- The part of a welding robot's wrist that rolls with the forearm's axis and carries the swinging tool frame. Datum: the wrist centre, X forward, Y along the swing axis.
- Rear, at X −144: roll reducer, 84 mm pilot 22 mm deep, twenty M4 screws on 106 mm.
- At X −112: bearing carrier, 60 mm pilot, four M4 screws on 71 mm.
- At Y −63, facing −Y: swing reducer, 70 mm pilot 20 mm deep, 90 mm flange, twelve M3 screws on 81 mm.
- At Y 50, facing +Y: bearing 42 mm outside, 7 mm wide, with a 37 × 4 mm oil seal behind it.
- On top, at X −138, Y 0 and at X 0, Y 44: two 4 mm reamed holes, 3 mm deep, for the gauge that sets the zero of roll and swing.
- Two bevel pairs run inside in oil.
- The frame swings ±130°; at both ends it leaves an opening 96 mm wide and 77 mm high round this part, behind the centre and back to X −75.
- Load: 98 N m peak. Spatter and washdown.
- 300 a year; every gram loads the arm.

Crossing bores with an oil room between them make a hollow T, so this is an A356 sand casting round a T-shaped core, bored from three sides. Aluminium keeps the arm's end light.

A 102 mm drum lies along the swing axis and holds the swing reducer on one side and the bearing on the other. Its room is 82 mm across, which leaves 10 mm of wall. A neck leads back to the roll reducer. At its slimmest it is 82 × 70 mm, so the frame passes with 7 mm at the sides and 3.5 mm above and below. Toward X −75, where the frame's opening ends, the neck grows to 71.6 mm high, and the gap there is 2.7 mm.

With a 56 mm bore, that neck has walls of at least 7 mm. Only at X −112, where the bore opens to 84 mm for the reducer, do they come down to 5.4 mm, on a wider section. A moment of 98 N m bends it by about 4 MPa, so casting and sealing set the wall, not strength. Two M8 plugs, above and below, fill and drain the oil.

The part in build123d (millimetres):

```python
"""Wrist body."""

import math
from bisect import bisect
from dataclasses import dataclass, replace
from functools import cache
from types import SimpleNamespace as Sizes
from build123d import *

X, Y, Z = Vector(1, 0, 0), Vector(0, 1, 0), Vector(0, 0, 1)
CUT = Mode.SUBTRACT
PITCH = {3: 0.5, 4: 0.7, 5: 0.8, 6: 1, 8: 1.25, 10: 1.5, 12: 1.75, 16: 2, 20: 2.5}  # ISO 261


def at(origin=(0, 0, 0), normal=Z, across=None):
    """The plane of a face, with its normal pointing out of the metal."""
    return Plane(origin, across or (X if abs(normal.X) < 1e-9 else Y if abs(normal.Y) < 1e-9 else Z), normal)


def polar(radius, angle):
    return radius * math.cos(math.radians(angle)), radius * math.sin(math.radians(angle))


def ring(circle, count, start=0):
    return [polar(circle / 2, start + 360 * k / count) for k in range(count)]


@dataclass(frozen=True)
class Screws:
    """A pattern of screws: the plane under their heads, their places on it, and how much they grip."""
    seat: Plane
    points: list
    size: int
    length: float
    grip: float
    kind: str = "ISO4762"

    @property
    def joint(self):
        return self.seat.offset(-self.grip)

    def on(self, plane):
        return replace(self, seat=Plane(plane.location * self.seat.location))

    def places(self, *frames):
        return [frame * self.seat.location * Pos(x, y) for frame in frames for x, y in self.points]


STOCK = 3
TIGHT = 0.008
MARK = (4, 3)
A1_GEAR = Sizes(od=252, flange=22, circle=230, count=16, screw=10, length=35, body=204, depth=22, out=50, output=176, out_circle=148, out_count=12, out_screw=12,
                out_length=40, out_grip=25, input=84, cranks=128, ratio=36.75, grams=(6400, 950, 40, 6300, 2900, 600, 650), name="hollow two-stage cycloidal reducer, size 100, 36.75 to 1, 980 N m")
A2_GEAR = Sizes(od=256, flange=20, circle=234, count=24, screw=8, length=30, body=212, depth=40, out=44, output=190, out_circle=168, out_count=24, out_screw=10,
                out_length=45, out_grip=30, input=32, cranks=104, ratio=156, grams=(6100, 1050, 45, 8100, 5100, 1400, 380), name="two-stage cycloidal reducer, size 160, 156 to 1, 1600 N m")
A3_GEAR = Sizes(od=206, flange=18, circle=188, count=24, screw=6, length=25, body=164, depth=34, out=42, output=140, out_circle=112, out_count=20, out_screw=8,
                out_length=35, out_grip=20, input=28, cranks=78, ratio=141, grams=(4100, 720, 35, 4000, 2100, 750, 250), name="two-stage cycloidal reducer, size 60, 141 to 1, 600 N m")
A4_GEAR = Sizes(od=118, flange=8, circle=106, count=20, screw=4, length=16, body=84, depth=22, out=45, output=70, out_circle=54, out_count=8, out_screw=6,
                out_length=25, out_grip=16, input=33, ratio=50, grams=(1220, 17, 330, 520), name="strain wave reducer, hollow unit 25, 50 to 1, 39 N m, crossed roller bearing, sealed, 3 mm keyway")
A5_GEAR = Sizes(od=90, flange=7, circle=81, count=12, screw=3, length=14, body=70, depth=20, out=15, output=58, out_circle=44, out_count=8, out_screw=5,
                out_length=20, out_grip=13, input=20, ratio=50, grams=(520, 14, 245, 190), name="strain wave reducer, shaft unit 20, 50 to 1, 33 N m, crossed roller bearing, sealed")
A6_GEAR = Sizes(od=78, flange=10, circle=68, count=8, screw=3, length=14, body=58, depth=22, out=17, output=52, out_circle=42, out_count=8, out_screw=4,
                out_length=16, out_grip=9, input=12, ratio=50, grams=(370, 13, 215, 120), name="strain wave reducer, shaft unit 17, 50 to 1, 16 N m, crossed roller bearing, sealed")
for unit, sunk in ((A1_GEAR, 0), (A2_GEAR, 6), (A3_GEAR, 5), (A4_GEAR, 0), (A5_GEAR, 0), (A6_GEAR, 3)):
    unit.case_screws = Screws(at((0, 0, unit.flange - sunk)), ring(unit.circle, unit.count, 180 / unit.count), unit.screw, unit.length, unit.flange - sunk)
    unit.out_screws = Screws(at((0, 0, unit.out + unit.out_grip)), ring(unit.out_circle, unit.out_count, 180 / unit.out_count), unit.out_screw, unit.out_length, unit.out_grip)
A1_GEAR.case_screws = replace(A1_GEAR.case_screws, points=A1_GEAR.case_screws.points[1:-1])  # the pinion takes the room of two
BEARINGS = {"677": (7, 11, 3), "687": (7, 14, 5), "6702": (15, 21, 4), "6802": (15, 24, 5), "6805": (25, 37, 7), "6806": (30, 42, 7), "6907": (35, 55, 10)}  # ISO 15
SEALS = {"Tube": (60, 80, 8), "A4 shaft": (25, 35, 7), "A5 shaft": (15, 21, 3), "A6 shaft": (7, 11, 2), "Cross shaft": (9, 13, 3), "Swing": (30, 37, 4)}  # shaft, bore, width
A4_BEHIND = 144
A4_SEAT = at((-A4_BEHIND, 0, 0), -X)
NECK_ROWS = [(-147, 59, 59), (-131, 59, 59), (-108, 47, 46), (-85, 42, 37), (-60, 41, 35), (-10, 41, 35)]  # x, half width, half height
DRUM_R, DRUM_Y = 51, (-77, 50)
A5_SEAT = at((0, -63, 0), -Y)
CARRIER_Z, CARRIER_PILOT = (42, 112, 117), 60  # nose, flange seat and rear face behind the wrist centre
SWING_SEAL = 38.5
CARRIER_SCREWS = Screws(at((0, 0, CARRIER_Z[2])), ring(71, 4, 45), 4, 12, 5)
WRIST_PLUGS = [(at((0, -15, side * (DRUM_R - 0.5)), Z * side), 14) for side in (-1, 1)]
FEATURES = []


def note(kind, plane=Plane.XY, **sizes):
    FEATURES.append(Sizes(kind=kind, plane=plane, **sizes))


def spun(points):
    """The solid that an outline of (diameter, z) sweeps about Z."""
    corners = [(d / 2, 0, z) for k, (d, z) in enumerate(points) if (d, z) != points[k - 1]]
    return Solid.revolve(Face(Wire.make_polygon(corners)), 360, Axis.Z)


def lathe(plane, points, mode=Mode.ADD):
    add(plane.location * spun(points), mode=mode)


def rod(plane, d, z0, z1, mode=Mode.ADD, points=((0, 0),)):
    add([plane.location * Pos(x, y, min(z0, z1)) * Solid.make_cylinder(d / 2, abs(z1 - z0)) for x, y in points], mode=mode)


def faced(plane, d, inner=0, high=STOCK + 1):
    """A round face, cleared to that height above it."""
    note("round", plane.offset(high), d=d, depth=high, core=inner, lead=0, fit=False)
    rod(plane, d, 0, high, CUT)


def bored(plane, d, depth, core=0, lead=0.5, fit=True):
    """A bore with a flat floor and a lead-in, opened from the cored diameter."""
    note("round", plane, d=d, depth=depth, core=core, lead=lead, fit=fit)
    lathe(plane, [(0, 0), (d + 2 * lead, 0), (d, -lead), (d, -depth), (0, -depth)], CUT)


def holes(plane, points, outline, **sizes):
    note("hole", plane, points=points, **sizes)
    add([plane.location * Pos(x, y) * spun(outline) for x, y in points], mode=CUT)


def drill_end(d, depth):
    return [(d, -depth), (0, -depth - 0.3 * d)]


def reamed(plane, points, d, depth, above=0, beyond=1):
    holes(plane, points, [(0, above), (d, above), (d, -depth), (d - 0.2 - 0.3 * (d > 13), -depth), *drill_end(d - 0.2 - 0.3 * (d > 13), depth + beyond)],
          how="ream", d=d, depth=depth, above=above, beyond=beyond)


def tapped(plane, points, size, depth, above=0, pitch=None, deep=None):
    pitch = pitch or PITCH[size]
    core, deep = round(size - pitch + 0.01, 1), deep or depth + 2 * pitch
    holes(plane, points, [(0, above), (size, above), (size, -depth), (core, -depth), *drill_end(core, deep)], how="tap", d=core, size=size, pitch=pitch, thread=depth, depth=deep, above=above)


def threaded(screws, through=0, above=0):
    """The tapped holes of a screw pattern: blind, or through a wall that thick."""
    tapped(screws.joint, screws.points, screws.size, (through or screws.length - screws.grip) + 2.2 * PITCH[screws.size], above)


def housing_for(code, fit=-TIGHT):
    """Bore and depth of a bearing's seat."""
    return BEARINGS[code][1] + fit, BEARINGS[code][2]


def between(rows, s):
    """The row at s, on curves that pass through the given rows and never overshoot them."""
    rates = [[(v - u) / (b[0] - a[0]) for u, v in zip(a, b)] for a, b in zip(rows, rows[1:])]
    slopes = [rates[0], *([2 * p * q / (p + q) if p * q > 0 else 0 for p, q in zip(a, b)] for a, b in zip(rates, rates[1:])), rates[-1]]
    k = min(max(bisect([r[0] for r in rows], s) - 1, 0), len(rows) - 2)
    h = rows[k + 1][0] - rows[k][0]
    t = (s - rows[k][0]) / h
    return [(1 + 2 * t) * (1 - t) ** 2 * a + t * (1 - t) ** 2 * h * p + t * t * (3 - 2 * t) * b + t * t * (t - 1) * h * q for a, b, p, q in zip(rows[k], rows[k + 1], slopes[k], slopes[k + 1])]


def spread(start, end, count):
    return [start + (end - start) * k / (count - 1) for k in range(count)]


def lofted(section, rows, count=14, stations=None):
    return Solid.make_loft([section(*between(rows, s)) for s in stations or spread(rows[0][0], rows[-1][0], count)])


def marked(*planes):
    """Seats for the mastering gauge: its pins enter the two at a joint when the arm is upright with its forearm level and its wrist straight."""
    for plane in planes:
        reamed(plane, [(0, 0)], *MARK, above=2, beyond=0.5)


def oil_holes(plugs, size=10):
    for plane, wall in plugs:
        tapped(plane, [(0, 0)], size, wall - 1 if wall < 20 else 13, above=5, pitch=1, deep=wall + 1)


def neck_section(x, wide, high):
    return Wire([Edge.make_spline([(x, polar(wide, a)[0], polar(high, a)[1]) for a in range(0, 360, 15)], periodic=True, parameters=list(range(25)))])


@cache
def wrist_body():
    with BuildPart() as body:
        rod(at(normal=Y), 2 * DRUM_R, DRUM_Y[0] - STOCK, DRUM_Y[1] + STOCK)
        add(lofted(neck_section, NECK_ROWS, 16))
        fillet(body.edges(Select.NEW), 7)
    return body.part


@cache
def wrist_room():
    with BuildPart() as room:
        lathe(at(normal=Y), [(0, DRUM_Y[0] - STOCK - 1), (86, DRUM_Y[0] - STOCK - 1), (86, -66), (64, -66), (64, -42), (82, -36), (82, 30), (70, 36), (32, 36), (32, DRUM_Y[1] + STOCK + 1), (0, DRUM_Y[1] + STOCK + 1)])
        lathe(at(normal=-X), [(0, 0), (56, 0), (56, CARRIER_Z[1] + 2), (A4_GEAR.body - 6, CARRIER_Z[1] + 2), (A4_GEAR.body - 6, A4_BEHIND + STOCK + 1), (0, A4_BEHIND + STOCK + 1)])
    return room.part


with BuildPart() as wrist:
    add(wrist_body())
    add(wrist_room(), mode=CUT)
    faced(A4_SEAT, 126, A4_GEAR.body - 6)
    bored(A4_SEAT, A4_GEAR.body, A4_BEHIND - CARRIER_Z[1], 56)
    bored(at((-CARRIER_Z[1], 0, 0), -X), CARRIER_PILOT, 12, 56)
    threaded(A4_GEAR.case_screws.on(A4_SEAT))
    threaded(CARRIER_SCREWS.on(at(normal=-X)))
    faced(at((0, DRUM_Y[0], 0), -Y), 2 * DRUM_R + 8, 72)
    bored(at((0, DRUM_Y[0], 0), -Y), A5_GEAR.od + 2, A5_SEAT.origin.Y - DRUM_Y[0], 64, fit=False)
    bored(A5_SEAT, A5_GEAR.body, A5_GEAR.depth + 4, 64)
    threaded(A5_GEAR.case_screws.on(A5_SEAT))
    side = at((0, DRUM_Y[1], 0), Y)
    faced(side, 2 * DRUM_R + 8, 32)
    bored(side, *housing_for("6806"), 32)
    bored(side.offset(-7), SEALS["Swing"][1], DRUM_Y[1] - 7 - SWING_SEAL, 32, lead=0)
    bored(at((0, SWING_SEAL, 0), Y), 34, 4, 32, lead=0, fit=False)
    oil_holes(WRIST_PLUGS, 8)
    marked(at((6 - A4_BEHIND, 0, NECK_ROWS[0][2])), at((0, DRUM_Y[1] - 6, DRUM_R)))

result = wrist.part
```
